A servo lifts a robot's flaps through a parallel link, and this rod joins the servo's 10 mm arm to the flaps' 10 mm lever, 22 mm from pivot to pivot. Each end turns on a brass bush of 3.45 mm outside and 1.7 mm length, held between the arm's face and the 4 mm head of an M2 screw. The servo stalls at 0.2 N m, and over the travel the angle between rod and arms runs from 49 to 139°; 60 rods a year, used indoors without lubrication.

The load is largest where the arm stands at 139° to the rod: 0.2 / (0.010 x sin 139°) = 30 N. A flat strip carries that easily, so the rod is laser-cut from 1.52 mm stainless sheet. That thickness leaves 0.18 mm of side play on a 1.7 mm bush, so the screws can be tight while the rod turns.

The eyes are 5.6 mm across round 3.5 mm holes, which run on the bushes with 0.05 mm of play. Beside a hole remain 2.1 x 1.52 = 3.2 mm², or about 10 MPa. The waist between the eyes is 3 mm wide. Both holes are drilled and reamed in a jig after cutting, because they are bearings and their distance keeps the two arms parallel. Stainless steel needs no coating that would fill them.

The model, in build123d:

```python
"""Flap rod."""

import math
from build123d import *

FLAP_ROD = 22
SHEET = 1.52
ROD_W = 3
ROD_EYE_R = 2.8
ROD_HOLE = 3.5


def polar(radius, angle, about=(0, 0)):
    return about[0] + radius * math.cos(math.radians(angle)), about[1] + radius * math.sin(math.radians(angle))


def heading(a, b):
    return math.degrees(math.atan2(b[1] - a[1], b[0] - a[0]))


def belt_arcs(circles):
    """Arcs (start, middle, end) of a belt laid anticlockwise round circles; a negative radius is an inside curve."""
    ways = []
    for (a, ra), (b, rb) in zip(circles, circles[1:] + circles[:1]):
        lean = (rb - ra) / math.dist(a, b)
        ways.append(heading(a, b) - (math.copysign(90, lean) if abs(lean) > 1 - 1e-9 else math.degrees(math.asin(lean))))
    arcs = []
    for (centre, r), start, end in zip(circles, ways[-1:] + ways, ways):
        sweep = (end - start) % 360 if r > 0 else -((start - end) % 360)
        arcs.append([polar(r, start + sweep * k / 2 - 90, centre) for k in range(3)])
    return arcs


def belt(circles):
    arcs = belt_arcs(circles)
    edges = [Edge.make_three_point_arc(*arc) for arc in arcs]
    edges += [Edge.make_line(a[2], b[0]) for a, b in zip(arcs, arcs[1:] + arcs[:1]) if math.dist(a[2], b[0]) > 1e-5]
    return Face(Wire(edges))


def rod_outline(length, far_r):
    """Circles of a rod: an eye at each end and a waist between."""
    def waist(x, r, way, side):
        rise = ROD_W / 2 + 2
        return (x + way * math.sqrt((r + 2) ** 2 - rise ** 2), side * rise), -2
    return [((0, 0), ROD_EYE_R), waist(0, ROD_EYE_R, 1, -1), waist(length, far_r, -1, -1), ((length, 0), far_r), waist(length, far_r, -1, 1), waist(0, ROD_EYE_R, 1, 1)]


outline = rod_outline(FLAP_ROD, ROD_EYE_R)
cutouts = []
holes = [(ROD_HOLE, [(0, 0), (FLAP_ROD, 0)])]
thickness = SHEET

with BuildPart() as piece:
    with BuildSketch():
        add(belt(outline))
        add([belt(cutout) for cutout in cutouts], mode=Mode.SUBTRACT)
        for d, centres in holes:
            with Locations(*centres):
                Circle(d / 2, mode=Mode.SUBTRACT)
    extrude(amount=thickness, dir=(0, 0, 1))

result = piece.part
```
